A self-driving medical gantry has a low welded spine: two upright steel keels, 20 mm thick with their inner faces 140 mm apart, on a 10 mm floor plate. We need the piece that closes this channel on top along its sloping front part. Two ribs, each 10 mm wide and 490 mm long, will be welded upright on it, 35 mm to each side of the middle, and carry a tread on which a person of 150 kg may stand. The closed length should run past the ribs at both ends, by up to 150 mm. The spine also takes twist from the swinging load above. It stays hidden under covers in a room cleaned with disinfectant; 60 are needed a year.

The channel needs a flat closing strip, so I cut a plain rectangle of S355 by laser, the same weldable steel as its neighbours. It is 139 mm wide, to lie between the keels and be welded along both edges; that turns the open channel into a closed box, which resists twist far better. The keels' inner faces are 140 mm apart, and a strip of that full width has no play: cut a few tenths wide, or with the keels standing a few tenths close, it stays out. At 139 mm it goes in, and the welds bridge the 0.5 mm left on each side.

The length is 610 mm, enough for the 490 mm ribs with 10 mm in front and 110 behind.

Thickness follows from the person on one rib. With 1,470 N standing 35 mm off the middle of a 140 mm span, the moment is 1,470 x 35 x 105 / 140 = 39 N m. A strip 100 mm long and 10 mm thick then sees 39,000 / 1,667 = 23 MPa. It needs no holes. Powder coating follows once the spine is welded.

The model, in CadQuery:

```python
"""Spine lid."""

import cadquery as cq

KEEL_Y = 70
PLAY = 0.5  # to each keel; the welds bridge it

result = (
    cq.Workplane("XY")
    .moveTo((290 + 900) / 2, 0)
    .rect(900 - 290, 2 * (KEEL_Y - PLAY))
    .extrude(10)
)
```
